- Removable cover over a tow robot's electronics, lifted off by one person for service.
- Coordinates: x from the tail, y from the middle, z from the ground.
- Side plates' inner faces stand at y ±206.
- A rail under the top has M4 threads at x 693, y ±170. A bulkhead face at x 397 has M4 threads at y 0 and ±170, z 382. Two ledges at z 350 support the back.
- In front, a control panel leans back 14° and ends at x 750, z 581.
- Top no higher than z 640.
- It carries a radio antenna (M12), a 22 mm emergency stop facing the tail, and a 16 mm enabling switch for a worker at the left.
- Motor drivers and a converter below give off heat.
- Indoors, rough handling; 200 a year.

One person has to lift it, so I keep to 2 mm DC01, about 4 kg, with two flush pulls in the top near the sides. The blank is 411 mm wide, which leaves 0.5 mm at each side plate.

A single laser-cut sheet forms front lip, top and back. The lip carries on the panel's 14° slope and stops 1.5 mm short of it. The brow is rolled to a 16 mm inner radius; the back is a sharp bend and runs down to the ledges at z 350. They hold the hood with its holes in line while the five screws go in. The holes are 5.5 mm for M4, because the frame is welded.

Twelve slots of 70 x 5 high in the back let warm air out. The antenna sits on top, outside the steel. The stop button's hole has a key notch, so that the button can't turn when it is twisted to release.

The part in CadQuery (millimetres):

```python
"""Hood."""

import math
import cadquery as cq

WIDTH = 420
HEIGHT = 625
SIDE_T = 4
COVER_T = 2
INNER = WIDTH / 2 - SIDE_T  # half the width between the side plates
COVER_HALF = INNER - 0.5  # half the width of a cover that lies between them
CONSOLE_X = 395
RAIL_HOLE_X = 18
RAIL_HOLE_Y = 170
TOP_RAIL_X = 675
KNEE = cq.Vector(822, 0, 293)  # foot of the control panel's slope
LEAN = 14
SLOPE_L = 297
CONTROL_HOLE = 22.3
HOOD_FOOT, HOOD_R, SEAM = 350, 16, 1.5
HOOD_BACK_SCREWS = [(y, 382) for y in (-RAIL_HOLE_Y, 0, RAIL_HOLE_Y)]
HOOD_VENT, HOOD_VENT_Y, HOOD_VENT_Z = (70, 5), 90, 555
TAIL_STOP_AT, ENABLE_AT, ENABLE_HOLE = (0, 578), (165, 578), 16.2  # y, z on the hood's back: a stop button that faces the hitch, and the enabling switch
PULL_AT, PULL_CUT = (580, 162), (68, 36)  # flush pulls in the hood
ANTENNA_AT = (615, 0)
LOOSE = {4: 5.5, 6: 7.5}  # holes that take up the tolerance of the welded frame
LEFT = (0, 1, 0)


def sin(degrees):
    return math.sin(math.radians(degrees))


def cos(degrees):
    return math.cos(math.radians(degrees))


SLOPE = cq.Plane((0, 0, 0), LEFT, (cos(LEAN), 0, sin(LEAN)))

HOOD_TOP_SCREWS = [(TOP_RAIL_X + RAIL_HOLE_X, y) for y in (-RAIL_HOLE_Y, RAIL_HOLE_Y)]
PULLS = [(PULL_AT[0], y) for y in (-PULL_AT[1], PULL_AT[1])]

lip, brow = KNEE + SLOPE.yDir * (SLOPE_L + SEAM), KNEE + SLOPE.yDir * ((HEIGHT - KNEE.z) / cos(LEAN))
lip_in = lip - SLOPE.zDir * COVER_T
brow_in = (brow.x - COVER_T * cos(LEAN) / (1 + sin(LEAN)), HEIGHT - COVER_T)
back_in = (CONSOLE_X + COVER_T, HEIGHT - COVER_T)

# the bent sheet
hood = (
    cq.Workplane("XZ")
    .polyline([
        (lip.x, lip.z),
        (brow.x, HEIGHT),
        (CONSOLE_X, HEIGHT),
        (CONSOLE_X, HOOD_FOOT),
        (CONSOLE_X + COVER_T, HOOD_FOOT),
        back_in,
        brow_in,
        (lip_in.x, lip_in.z),
    ])
    .close()
    .extrude(COVER_HALF, both=True)
)
# each bend's inside goes first, so that the outer radius never breaks through the sheet
for (x, z), r in [
    (brow_in, HOOD_R),
    ((brow.x, HEIGHT), HOOD_R + COVER_T),
    (back_in, COVER_T),
    ((CONSOLE_X, HEIGHT), 2 * COVER_T),
]:
    hood = hood.edges(cq.selectors.NearestToPointSelector((x, 0, z))).fillet(r)

# top: screws, antenna and pulls
top = cq.Workplane("XY", origin=(0, 0, HEIGHT))
hood = (
    hood
    .cut(top.pushPoints(HOOD_TOP_SCREWS).circle(LOOSE[4] / 2).extrude(-COVER_T))
    .cut(top.center(*ANTENNA_AT).circle(12.5 / 2).extrude(-COVER_T))
    .cut(top.pushPoints(PULLS).rect(*PULL_CUT).extrude(-COVER_T).edges("|Z").fillet(3))
)

# back: screws, enabling switch, stop button with its key notch, and vents
back = cq.Workplane("YZ", origin=(CONSOLE_X, 0, 0))
hood = (
    hood
    .cut(back.pushPoints(HOOD_BACK_SCREWS).circle(LOOSE[4] / 2).extrude(COVER_T))
    .cut(back.center(*ENABLE_AT).circle(ENABLE_HOLE / 2).extrude(COVER_T))
    .cut(back.center(*TAIL_STOP_AT).circle(CONTROL_HOLE / 2).extrude(COVER_T))
    .cut(back.center(TAIL_STOP_AT[0], TAIL_STOP_AT[1] + 13 / 2).rect(3.2, 13).extrude(COVER_T))
    .cut(back.center(0, HOOD_VENT_Z).rarray(2 * HOOD_VENT_Y, 14, 2, 6).slot2D(*HOOD_VENT).extrude(COVER_T))
)

result = hood
```
